A drone's arm plugs into a socket on the body and has to be locked there by hand, wet or gloved, without tools. Design the ring that does it; 900 a year.

Measure from the face where the plug's shoulder meets the socket's mouth, outward positive. The socket is glass-filled PBT with an M46 x 1.5 outside thread from 0 to -7.5 mm; its first millimetre is chamfered. From -7.5 to -10.5 a relief 43.9 mm in diameter holds a greased O-ring of 1.5 mm cord, there to stop the ring from shaking loose. The hull's stub, 46 mm outside, begins at -12.5.

The plug's shoulder is 44 mm in diameter and ends at +3.5. A fillet at its root covers its outer face up to 41.1 mm. Beyond lies a painted 40 mm tube, on which the ring stays when undone.

Thrust bends the joint with 33 N m, which your ring carries. It sees rain and constant vibration.

The ring pulls the shoulder against the socket, so it needs a thread at one end and a lip at the other. The lip is 3.5 mm thick, with a 40.5 mm bore that slides over the painted tube. A small chamfer clears the shoulder's fillet and leaves the lip bearing from 41.1 to 44 mm.

About 6.5 mm of thread engages, or 4.3 turns. Behind it a plain skirt of 46.6 mm bore covers the O-ring and squeezes it to 1.35 mm, by 10%, which gives steady drag against vibration.

The outside is 49.6 mm, with 24 flutes 0.7 mm deep for wet hands. Under a flute, next to the lip, the wall is 0.8 mm. The 33 N m gives about 23 MPa there, small for 6061-T6.

It is turned and threaded on the end of a tube billet, fluted while the billet still holds it, then faced to its length of 18 mm. Anodising protects it from rain and wear.

The part in FreeCAD (millimetres):

```python
"""Collar."""

import FreeCAD as App
import Part
from FreeCAD import Vector

LEAD_IN = 0.5
THREAD_D = 46
THREAD_L = 7.5
RELIEF_L = 3
SHOULDER_L = 3.5
SKIRT_D = 46.6
COLLAR_D, COLLAR_L, COLLAR_BACK, COLLAR_BORE = 49.6, 18, 11, 40.5
FLUTES, FLUTE_D, FLUTE_DEPTH = 24, 5, 0.7


def turned(profile):
    """A closed outline of (radius, z) points, revolved about z."""
    points = [Vector(r, 0, z) for r, z in profile]
    face = Part.Face(Part.makePolygon(points + points[:1]))
    return face.revolve(Vector(0, 0, 0), Vector(0, 0, 1), 360)


COLLAR_FRONT, SKIRT_R = COLLAR_L - COLLAR_BACK, SKIRT_D / 2
COLLAR_OUTSIDE = [(COLLAR_D / 2 - LEAD_IN, -COLLAR_BACK), (COLLAR_D / 2, LEAD_IN - COLLAR_BACK), (COLLAR_D / 2, COLLAR_FRONT - 1.5), (COLLAR_D / 2 - 1.5, COLLAR_FRONT)]
COLLAR_INSIDE = [(SKIRT_R + 0.4, -COLLAR_BACK), (SKIRT_R, 1 - COLLAR_BACK), (SKIRT_R, -THREAD_L), (THREAD_D / 2, -THREAD_L), (THREAD_D / 2, SHOULDER_L - RELIEF_L), (SKIRT_R, SHOULDER_L - RELIEF_L),
                 (SKIRT_R, SHOULDER_L), (COLLAR_BORE / 2 + 0.3, SHOULDER_L), (COLLAR_BORE / 2, SHOULDER_L + 0.3), (COLLAR_BORE / 2, COLLAR_FRONT)]
FLUTE_CIRCLE = COLLAR_D + FLUTE_D - 2 * FLUTE_DEPTH

collar = turned([*COLLAR_OUTSIDE, *reversed(COLLAR_INSIDE)])
flute = Part.makeCylinder(FLUTE_D / 2, 2 * COLLAR_L, Vector(FLUTE_CIRCLE / 2, 0, -COLLAR_L))
collar = collar.cut([flute.rotated(Vector(0, 0, 0), Vector(0, 0, 1), i * 360 / FLUTES) for i in range(FLUTES)])

result = collar
Part.show(result)
```
